- Carries a valve-box pedestal that stands partly beyond the edge of a robot's carriage plate.
- Datum: the carriage's centreline, and the pedestal's middle along the travel.
- Carriage plate: steel, 20 mm thick, edge at 132 mm. A drive housing fills its top out to 76 mm.
- Pedestal foot: 100 to 192 mm out, 300 mm long, with M6 screws at 110 and 182 mm, 139 mm to each side of the middle.
- A sheet bracket for a cable chain hangs on the outer edge, at 192 mm, by two M5 screws 105 and 125 mm from the middle.
- A screw head 13 mm across and 8 mm high stands up from the carriage at 124.5 mm, 132.5 mm from the middle on the other side.
- Load: about 10 kg with its centre some 0.3 m up, shaken along the travel at up to 7 m/s².
- 60 a year.

The pedestal needs a firm seat 60 mm beyond the carriage's edge. A flat steel plate laid on the carriage gives it without any bending or welding.

The load is light: 10 kg some 70 mm beyond the edge is 7 N m, about 1 MPa in a plate 300 mm wide and 12 mm thick. Shaking adds 70 N x 0.3 m = 21 N m along the plate's length, which screws 250 mm apart hold with 84 N. Threads decide the thickness. The chain bracket's M5 screws go into the plate's edge, and 12 mm leaves 3.5 mm of steel above and below them. The pedestal's M6 screws get 12 mm of thread from above.

The plate reaches from 78 to 192 mm, clear of the drive housing. Three M8 screws in a row at 89 mm hold it down, where the pedestal's foot leaves them free. A 15 mm hole clears the screw head beneath.

I laser-cut it from S235, then drill and tap it.

The model, in build123d:

```python
"""Outrigger."""

import math
from build123d import *

PITCH = {3: 0.5, 4: 0.7, 5: 0.8, 6: 1, 8: 1.25, 10: 1.5, 12: 1.75}  # ISO 261, coarse
TAP_DRILL = {3: 2.5, 4: 3.3, 5: 4.2, 6: 5, 8: 6.8, 10: 8.5, 12: 10.2}
CLEAR = {3: 3.4, 4: 4.5, 5: 5.5, 6: 6.6, 8: 9, 10: 11, 12: 13.5}  # ISO 273, medium
TUBE_SEAT = 0.5
SKIM = 0.5
GUIDE_25 = dict(w=23, h=22, waist=16.6, hole=7, head=11, sink=9, screw=6, top=36, gap=5.5, wide=70, body=47, flange=14,
                long=84, steel=58, along=45, across=57, thread=8, deep=14)
FOOT_T = 30 - SKIM
CHEEK_H = 380
SADDLE_T = 20 - SKIM
PAD_T = 20 - SKIM
TUBE_H = 150
TUBE_Z = FOOT_T + CHEEK_H + SADDLE_T + PAD_T
TUBE_TOP = TUBE_Z + TUBE_H
TRAVERSE_GAUGE = 192
HEAD_ROOM = 15  # a hole that clears the head of a block's screw
CARRIAGE_T = 20
CARRIAGE_Z = TUBE_TOP - TUBE_SEAT + GUIDE_25["top"]
CARRIAGE_TOP = CARRIAGE_Z + CARRIAGE_T
TRAVERSE_BLOCK_Y = (2352, 2690, 2790, 2890)
OUTRIGGER_FROM, OUTRIGGER_TO, OUTRIGGER_T, OUTRIGGER_L, OUTRIGGER_Y = 78, 192, 12, 300, 2535
OUTRIGGER_HOLES = [(89, y) for y in (-125, -45, 125)]
CHAIN_SHELF_Y = 2400
CHAIN_SHELF_HOLES = (10, 30)
PEDESTAL_FOOT_HOLES = [(x, y) for x in (110, 182) for y in (-139, 139)]
X, Y, Z = Vector(1, 0, 0), Vector(0, 1, 0), Vector(0, 0, 1)
HERE, FLIP = Location(), Rot(180, 0, 0)
UNDER = (Align.CENTER, Align.CENTER, Align.MAX)
CENTRE, SIDES = [(0, 0)], (-1, 1)


def frame(origin, x_dir, z_dir):
    return Location(Plane(origin, x_dir, z_dir))


def at(places, points=CENTRE, z=0, within=HERE, flip=False):
    """A pattern of points, at height z on each of the places, as seen from the piece that stands at within."""
    places = [places] if isinstance(places, Location) else places
    return [within.inverse() * place * Pos(x, y, z) * (FLIP if flip else HERE) for place in places for x, y in points]


def outline(corners, plane=Plane.XY):
    """A face through corners (x, y), or (x, y, radius) where they are rounded."""
    if all(len(corner) == 2 for corner in corners):
        face = Face(Wire.make_polygon(corners))
        return plane * (face if face.normal_at().Z > 0 else -face)
    ends = []
    for before, corner, after in zip(corners[-1:] + corners[:-1], corners, corners[1:] + corners[:1]):
        point = Vector(corner[:2])
        if len(corner) == 2:
            ends.append([point])
            continue
        back, ahead = (Vector(before[:2]) - point).normalized(), (Vector(after[:2]) - point).normalized()
        half = math.radians(back.get_angle(ahead)) / 2
        leg, rise = corner[2] / math.tan(half), corner[2] / math.sin(half) - corner[2]
        ends.append([point + back * leg, point + (back + ahead).normalized() * rise, point + ahead * leg])
    edges = [Edge.make_three_point_arc(*end) for end in ends if len(end) == 3]
    edges += [Edge.make_line(a[-1], b[0]) for a, b in zip(ends, ends[1:] + ends[:1]) if (a[-1] - b[0]).length > 1e-6]
    face = Face(Wire(edges))
    return plane * (face if face.normal_at().Z > 0 else -face)


def rectangle(x0, x1, y0, y1, radius=0):
    return [(x, y, radius) if radius else (x, y) for x, y in ((x0, y0), (x1, y0), (x1, y1), (x0, y1))]


def drill(places, diameter, depth):
    with Locations(*places):
        Cylinder(diameter / 2, depth, align=UNDER, mode=Mode.SUBTRACT)


def tap(places, size, depth):
    """Blind threads, drilled three pitches deeper."""
    drill(places, size, depth)
    drill(places, TAP_DRILL[size], depth + 3 * PITCH[size])


def block_holes(guide):
    return [(x * guide["along"] / 2, y * guide["across"] / 2) for x in (-1, 1) for y in (-1, 1)]


TRAVERSE_BLOCKS = [frame((side * TRAVERSE_GAUGE / 2, y, TUBE_TOP - TUBE_SEAT), Y, Z) for y in TRAVERSE_BLOCK_Y for side in SIDES]
TRAVERSE_BLOCK_SCREWS = at(TRAVERSE_BLOCKS, block_holes(GUIDE_25), GUIDE_25["top"] + CARRIAGE_T)
OUTRIGGER = Pos(0, OUTRIGGER_Y, CARRIAGE_TOP)
CHAIN_SHELF_SCREWS = at(frame((OUTRIGGER_TO, CHAIN_SHELF_Y, CARRIAGE_TOP + OUTRIGGER_T / 2), Y, X), [(y, 0) for y in CHAIN_SHELF_HOLES])


def head_rooms(within, x, y):
    """The traverse block's screw that stands nearest to a point of the carriage, for a piece that lies over its head."""
    return at(min(TRAVERSE_BLOCK_SCREWS, key=lambda screw: math.dist((x, y), tuple(screw.position)[:2])), within=within, flip=True)


with BuildPart() as part:
    extrude(outline(rectangle(OUTRIGGER_FROM, OUTRIGGER_TO, -OUTRIGGER_L / 2, OUTRIGGER_L / 2, 3)), OUTRIGGER_T)
    drill(at(HERE, OUTRIGGER_HOLES, OUTRIGGER_T), CLEAR[8], OUTRIGGER_T)
    drill(at(HERE, PEDESTAL_FOOT_HOLES, OUTRIGGER_T), 6, OUTRIGGER_T)
    drill(head_rooms(OUTRIGGER, OUTRIGGER_TO, OUTRIGGER_Y + OUTRIGGER_L / 2), HEAD_ROOM, OUTRIGGER_T)
    tap(at(CHAIN_SHELF_SCREWS, within=OUTRIGGER), 5, 9)

result = part.part
```
